When the lid of a rover's sensor box is shut, each of its three planks comes down on one of these rests, which holds it 6 mm above the frame's rail; in a 3 g shock a 100 kg load at the lid's edge can put 2.9 kN on a single rest. The rail is 40 mm wide with an 8.2 mm slot along its middle, in which an M5 nut sits, and the plank above has a skin only 2.5 mm thick there, under a groove 14 mm wide. A thin sheet under the planks leaves an opening 21 mm wide round each rest, and 30 a year are made, for use outdoors.

The rest is a plain disc with one screw, so it may be turned any way about that screw. Only its countersink must face up: upside down, the screw's head would stand nearly 3 mm proud and carry the plank on its thin skin. Cut from 6 mm plate, it has its height without machining.

Its diameter is 18 mm. That is wider than the plank's 14 mm groove, so the load reaches the solid webs beside it and does not dent the thin skin. It still clears the 21 mm opening by at least 1.5 mm all round.

The M5 screw must stay below the top, so the hole has a 12 mm countersink. Even if only the 31 mm² beyond the groove carried the plank, 2,900 N would give 94 MPa. Below, the rail's slot takes away less, and about 112 mm² remain, at 26 MPa. 6061-T6 yields only at about 240 MPa, and needs no coating outdoors.

CAD program (FreeCAD, mm):

```python
"""Lid rest."""

import FreeCAD as App
import Part
from FreeCAD import Vector

CLEAR = {2: 2.4, 3: 3.4, 4: 4.5, 5: 5.5, 6: 6.6, 8: 9, 10: 11}
FRAME_Z1 = 528
HINGE_SHUT = 6
LID_Z = FRAME_Z1 + HINGE_SHUT
REST_D, REST_H, REST_COUNTERSINK = 18, LID_Z - FRAME_Z1, 12  # shut, each plank lies on a rest of its own on the left rail

hole_r = CLEAR[5] / 2
sink_r = REST_COUNTERSINK / 2
sink_depth = sink_r - hole_r  # 90 degree countersink

profile = Part.makePolygon([
    Vector(hole_r, 0, 0),
    Vector(REST_D / 2, 0, 0),
    Vector(REST_D / 2, 0, REST_H),
    Vector(sink_r, 0, REST_H),
    Vector(hole_r, 0, REST_H - sink_depth),
    Vector(hole_r, 0, 0),
])
rest = Part.Face(profile).revolve(Vector(0, 0, 0), Vector(0, 0, 1), 360)

result = rest
Part.show(result)
```
